An inspection microscope hangs on a boom beside an upright post. Design the post; heights are from its lower end.

- The lower end stands 18 mm deep in a foot with a 30.1 mm bore. An M8 screw comes up on the axis and reaches 12 mm into the post.
- A clamp block, 52 mm high with a 30.1 mm bore, slides and turns on it. Its underside must be adjustable from 233 to at least 290 mm, with a 20 mm ring above it.
- A cap closes the top; its M5 screw reaches 7 mm in.
- Microscope and boom load the block with 5.7 Nm of bending; an operator who leans on the eyepieces adds 14 Nm. The image must stay steady at 287 mm from the lens.
- Clean room: bare hands touch it daily, and the sliding surface must not flake.
- 60 a year.

Block and foot both have 30.1 mm bores, so the post is 30 mm bright bar. Stainless steel 303 needs no coating that the clamp could scrape off, and it taps easily. The bar is sawn, then faced square to length, chamfered and tapped at both ends; its drawn surface is the sliding surface. The M8 screw pulls the lower end onto the floor of the foot's bore, and a crooked saw cut could lean the post there by 0.1 / (18 - 0.5) = 0.0057 rad, the 0.5 mm being its chamfer.

Sharp edges would cut fingers at assembly and scrape in bores only 0.1 mm wider than the bar, so each end has a chamfer of 0.5 mm at 45 degrees.

For the length, the block's highest place asks for 290 + 52 + 20 = 362 mm. The post is 390 mm long, which leaves 28 mm in hand.

With the block at 290 mm, 272 mm of bar stand free above the foot. The bar tilts there by 5,700 x 272 / (193,000 x 39,800) = 0.0002 rad, which moves the view by 0.06 mm at 287 mm. That is a constant offset, not a shake. A leaning operator's 14 Nm adds 0.14 mm for as long as he leans.

The lower M8 thread is 15 mm deep for 12 mm of screw, and the upper M5 is 9 mm deep for 7 mm.

The part in build123d (millimetres):

```python
"""Stand post."""

from functools import cache
from build123d import *

PITCH = {1.6: 0.35, 2: 0.4, 2.5: 0.45, 3: 0.5, 4: 0.7, 5: 0.8, 6: 1, 8: 1.25, 10: 1.5, 12: 1.75}
DOWN = (0, 0, -1)
STAND_POST_D = 30
STAND_POST_L = 390


def seat(point, out):
    return Location(Plane(point, z_dir=out))


def top(pattern, z):
    return [Pos(x, y, z) for x, y in pattern]


def under(pattern, z):
    return [seat((x, y, z), DOWN) for x, y in pattern]


def boss(seats, d, height):
    with Locations(*seats):
        Cylinder(d / 2, height, align=(Align.CENTER, Align.CENTER, Align.MIN))


def drill(seats, d, depth):
    with Locations(*seats):
        Hole(d / 2, depth)


def tap(seats, m, depth, through=False):
    """A thread at its major diameter; a blind one has two pitches of core hole under it."""
    drill(seats, m, depth)
    if not through:
        drill(seats, m - PITCH[m], depth + 2 * PITCH[m])


ORIGIN = [(0, 0)]


@cache
def make_stand_post():
    with BuildPart() as post:
        boss(top(ORIGIN, 0), STAND_POST_D, STAND_POST_L)
        chamfer(post.edges().filter_by(GeomType.CIRCLE), 0.5)  # both ends, to spare fingers and bores
        tap(under(ORIGIN, 0), 8, 15)
        tap(top(ORIGIN, STAND_POST_L), 5, 9)
    return post.part


result = make_stand_post()
```
